A drone's pod hangs from its wing by two straight members, one on each side; this is that member, and we need 80 a year. Datum: its rear end, at the engine's firewall; distances run forward.

- The wing stands on its top face, with M8 screws from above at 374.5 and 605.5 mm.
- Frames stand at 330, 732, 996, 1,256 and 1,516 mm; the last ends at 1,741.5 mm. They will be slotted to suit your section.
- A shelf is held by 2.9 mm tapping screws in the top at 1,645.5 and 1,715.5 mm.
- A block in the rear end takes a firewall screw and is cross-bolted, M4, at 23 mm.

Tank and cables leave 23 mm of width and 44 mm of depth. At 3.8 g the weight ahead of the front wing screw bends each member with 300 N m there. Keep it light.

Bending under the front wing screw sets the section. A 20 × 40 × 2 mm box in 6061 has a modulus of 2.2 cm³, so 300 N m gives 135 MPa. The 11 mm hole for the screw's M8 rivet nut weakens the top wall and raises that to about 185 MPa, still below a yield of 240.

It is stock box section, sawn to 1,741.5 mm and drilled. The hollow end takes the firewall's block, with a 4.5 mm cross hole. The shelf's tapping screws get 2.3 mm pilots.

To save mass, 25 holes of 22 mm go through both sides at mid-depth, where bending stress is least; they take out 0.1 kg. They stand 40 mm apart, which leaves 18 mm between them. None lies near the wing screws, where load enters and the moment is greatest.

CAD program (build123d, mm):

```python
"""Longeron. The pod hangs from the wing's bolts by these two.

z runs forward from the rear end, y up. The places in POD and in the names on _X count from a point 355.5 ahead of that end.
"""

from build123d import *

SEAM = 0.5  # gap where one skin passes another
PLY = 6
CLEAR = {3: 3.4, 4: 4.5, 5: 5.5, 6: 6.6, 8: 8.5}  # clearance holes
POD = [(-355, 145, 490, 320, 596, 3), (-320, 166, 490, 288, 615, 3), (-260, 182, 490, 274, 632, 3),
       (-120, 198, 492, 266, 650, 3), (100, 208, 510, 262, 663, 3), (330, 210, 527, 263, 670, 3),
       (490, 210, 534, 270, 675, 2.9), (610, 210, 537, 287, 690, 2.8), (730, 210, 540, 299, 721, 2.7),
       (850, 210, 541, 306, 758, 2.6), (960, 210, 541, 309, 789, 2.5), (1080, 207, 539, 313, 807, 2.4),
       (1200, 197, 533, 322, 795, 2.3), (1300, 181, 525, 334, 769, 2.2), (1400, 155, 513, 348, 724, 2.1),
       (1500, 118, 494, 371, 655, 2), (1600, 66, 475, 405, 553, 2), (1660, 21, 464, 443, 485, 2)]
POD_TAIL = POD[0][0] - SEAM
BOX, BOX_WALL, LONGERON, LONGERON_WALL = 20, 1.5, 40, 2  # width, a default wall that isn't used here, depth and wall
LONGERON_HOLE = 22  # lightening, on the neutral axis and away from the wing's bolts
LONGERON_HOLES_X = [first + 40 * k for first, count in ((-280, 6), (430, 5), (690, 5), (950, 5), (1200, 4)) for k in range(count)]
FRAMES_X = {"tank": 376, "battery": 640, "payload": 900, "steering": 1160, "nose": 1380}
END_BLOCK_BOLT = 23
TRAY_SCREWS_X = {"power": (-236, -119), "floor": (630, 1065), "shelf": (1290, 1360)}
TAPPING_PILOT = 2.3
WING_BOLTS_X = (19, 250)
RIVET_NUT_D = 11
DOWN = (Align.CENTER, Align.CENTER, Align.MAX)
CUT = Mode.SUBTRACT


def bores(plane, places, diameter, depth):
    """Flat-bottomed holes in the open part, from the plane against its normal."""
    with Locations(*[plane.location * Pos(*p) for p in places]):
        Cylinder(diameter / 2, depth, align=DOWN, mode=CUT)


def box_tube(width, height, wall, length):
    with BuildPart() as tube:
        with BuildSketch():
            Rectangle(width, height)
            Rectangle(width - 2 * wall, height - 2 * wall, mode=CUT)
        extrude(amount=length)
    return tube.part


def rail(start, end, tray_name, depth=BOX, wall=BOX_WALL):
    with BuildPart() as tube:
        add(box_tube(BOX, depth, wall, end - start))
        bores(Plane.ZX.offset(depth / 2), [(x - start, 0) for x in TRAY_SCREWS_X[tray_name]], TAPPING_PILOT, 2 * wall)
        if start == POD_TAIL:
            bores(Plane.YZ.offset(BOX / 2), [(0, END_BLOCK_BOLT)], CLEAR[4], BOX)
    return tube.part


with BuildPart() as longeron:
    add(rail(POD_TAIL, FRAMES_X["nose"] + PLY, "shelf", LONGERON, LONGERON_WALL))
    bores(Plane.ZX.offset(LONGERON / 2), [(x - POD_TAIL, 0) for x in WING_BOLTS_X], RIVET_NUT_D, 2 * LONGERON_WALL)  # for M8 rivet nuts
    bores(Plane.YZ.offset(BOX / 2), [(0, x - POD_TAIL) for x in LONGERON_HOLES_X], LONGERON_HOLE, BOX)

result = longeron.part
```
